A posable wooden figure lifts its arm sideways on this ball, and swings it forward by turning the ball in the chest. Distances are from the ball's centre.

- Chest: a flat seat 10 mm across, 7.7 mm inboard, with a hole 7.2 mm across and 4 deep, from which a 4 mm bore runs on through the chest. The ball turns there.
- Upper arm: a cup of 6.3 mm radius. Its rim, 9.6 mm across, lies 5.1 mm outboard and must swing at least 80 degrees up and down.
- Two links of 0.6 mm wire, with hooks 3.2 mm wide. One pulls inboard with 7.3 N along the chest hole's axis; the other pulls along the arm with 6.7 N and swings with it. The inboard link's spring, 3.5 mm across, begins 7.8 mm inboard. The arm must not spring back.
- Both hang on a 1.7 × 6 mm pan-head screw, head 3.2 × 1.4 mm.
- A level arm asks at most 2.5 N mm of either motion.
- 200,000 a year.

For the arm to stay where it is put, its link must pivot at the ball's centre, so the screw crosses there. A 1.5 mm slot takes two 0.6 mm wires with 0.3 mm of play. It runs 3.3 mm past the centre, and a hook swung level reaches only 1.6. The inboard link leaves through a 4 mm bore, which passes its 3.2 mm hook and leaves 0.5 mm of play round the 3.5 mm spring that begins inside the spigot.

The piece is maple, turned and drilled, then slotted and cross-drilled. The 1.3 mm pilot makes the screw bite both cheeks, so tightening cannot draw the slot shut. A counterbore sinks the head.

Behind the ball a neck 9.2 mm across bears on the chest's seat. The arm's rim meets it only at 96 degrees. The 7 mm spigot is 3.5 mm long, so the neck seats before the spigot bottoms.

With friction of 0.3, the ball holds 0.3 × 6.7 × 6.3 = 12.7 N mm and the neck's face 0.3 × 7.3 × 4.1 = 9.

The part in CadQuery (millimetres):

```python
"""Shoulder ball. The origin is the ball's centre, and +Z points outboard."""

from math import radians, sqrt, tan
import cadquery as cq

lead_in = 0.3  # chamfer of the spigot
double_slot = 1.5
ball_r, neck_r, neck = 6.3, 4.6, 7.7
spigot_d, bore_d, floor, spigot_l = 7, 4, 3.3, 3.5
neck_blend = 0.5
short_l = 6
screw_seat, counterbore_d = 2.7, 3.6  # the head's seat lies so far from the ball's centre
pilot_d, pilot_spare = 1.3, 0.5  # the screw bites both cheeks, so it can't draw the slot shut, and stops short of the floor


def meets(r, side):
    """Where a ball of radius r meets a bore of radius side, or a face that far from its centre."""
    return sqrt(r * r - side * side)


def drill_point(d):
    return d / 2 / tan(radians(118 / 2))


def drilled(d, depth):
    """What a drill takes out, from the origin down."""
    return (
        cq.Workplane("YZ")
        .polyline([(0, 0), (0, -depth - drill_point(d)), (d / 2, -depth), (d / 2, 0)])
        .close()
        .revolve(360, (0, 0), (0, 1))
    )


spigot_r, end = spigot_d / 2, -neck - spigot_l
link_hole_depth = neck + spigot_l - floor

# centre of the blend between neck and ball
blend_r = neck_r + neck_blend
blend_z = -meets(ball_r + neck_blend, blend_r)
on_ball = ball_r / (ball_r + neck_blend)

body = (
    cq.Workplane("YZ")
    .moveTo(0, end)
    .lineTo(spigot_r - lead_in, end)
    .lineTo(spigot_r, end + lead_in)
    .lineTo(spigot_r, -neck)
    .lineTo(neck_r, -neck)
    .lineTo(neck_r, blend_z)
    .tangentArcPoint((blend_r * on_ball, blend_z * on_ball), relative=False)
    .threePointArc((ball_r, 0), (0, ball_r))
    .close()
    .revolve(360, (0, 0), (0, 1))
)

slot = cq.Workplane("XY", origin=(0, 0, -floor)).box(
    double_slot, 3 * ball_r, 2 * ball_r, centered=(True, True, False)
)
counterbore = cq.Workplane("YZ", origin=(screw_seat, 0, 0)).circle(counterbore_d / 2).extrude(ball_r)
pilot = (
    drilled(pilot_d, short_l + pilot_spare - drill_point(pilot_d))
    .rotate((0, 0, 0), (0, 1, 0), 90)
    .translate((screw_seat, 0, 0))
)
link_hole = (
    drilled(bore_d, link_hole_depth)
    .rotate((0, 0, 0), (1, 0, 0), 180)
    .translate((0, 0, end))
)

result = body.cut(slot).cut(counterbore).cut(pilot).cut(link_hole)
```
